- Two motor leads drop through a slot in an aluminium flange; this part closes the slot round them and keeps them off its edges.
- Slot: 32 mm long, 10 mm wide, round ends, through the flange's 10 mm and on through the 20 mm aluminium plate under it. Just below the plate the leads turn sideways.
- Leads: 5.5 mm each, 10 mm either side of the slot's middle, on its long axis.
- The leads stand still, apart from the vibration of a fast robot. They are threaded through one at a time, before their contacts go into the connector, and can be drawn out again for repair.
- Dry, indoors, warm from the motor above.
- 200 needed a year.

A flat rubber plug suits this, but one alone leaves the leads bare at the plate's lower edge, so each robot gets two alike. I cut them from EPDM sheet, which stands the motor's warmth; for 400 a year a cut outline needs no mould.

Each has the slot's own outline, 32 × 10 mm, and is glued in. At 5 mm it is half as thick as the flange, so it lies wholly inside the slot.

The two holes are 5.1 mm for leads of 5.5. That light grip closes the gap and stops the leads from chafing, yet a lead can still be pulled through by hand. Between a hole and the slot's side 2.45 mm of rubber remain, so the leads can't reach the metal within a grommet.

The first grommet sits flush with the flange's underside, 20 mm above the plate's lower edge. With that one alone, a lead that leans 2.25 mm on its way down chafes on that edge. So the second is glued into the plate's slot, flush with the plate's underside, and holds the leads off the edge where they turn. Over the 15 mm between the two, a lead held at both ends runs straight and clear of the metal. The model below is one grommet; both are cut to it.

I leave the holes closed and don't slit them to the edge, because the leads are threaded before their connector is made up. The space between the grommets is out of sight, so in a repair the old lead, cut from its plug, draws the new one through both.

CAD program (FreeCAD, mm):

```python
"""Slot grommet: two to a robot, one in the flange's slot and one in the plate's."""

import FreeCAD as App
import Part
from FreeCAD import Vector

GROMMET_T = 5
LEAD_GRIP = 0.4
SERVO4 = dict(size=60, pilot=50, pcd=70, screw=5, shaft=14, reach=30, length=96, plug=(-10, -40), hub=36, clamp=(-11.5, 12))
WAY_W = 10
WAY_L = 32
FOURTH_LEAD_D = 5.5


def slot(length, width):
    r = width / 2
    y = length / 2 - r
    edges = [
        Part.LineSegment(Vector(r, -y, 0), Vector(r, y, 0)).toShape(),
        Part.Arc(Vector(r, y, 0), Vector(0, y + r, 0), Vector(-r, y, 0)).toShape(),
        Part.LineSegment(Vector(-r, y, 0), Vector(-r, -y, 0)).toShape(),
        Part.Arc(Vector(-r, -y, 0), Vector(0, -y - r, 0), Vector(r, -y, 0)).toShape(),
    ]
    return Part.Face(Part.Wire(edges))


grommet = slot(WAY_L, WAY_W).extrude(Vector(0, 0, GROMMET_T))
for s in (-1, 1):
    hole = Part.makeCylinder((FOURTH_LEAD_D - LEAD_GRIP) / 2, GROMMET_T, Vector(0, s * SERVO4["plug"][0], 0))
    grommet = grommet.cut(hole)

result = grommet
Part.show(result)
```
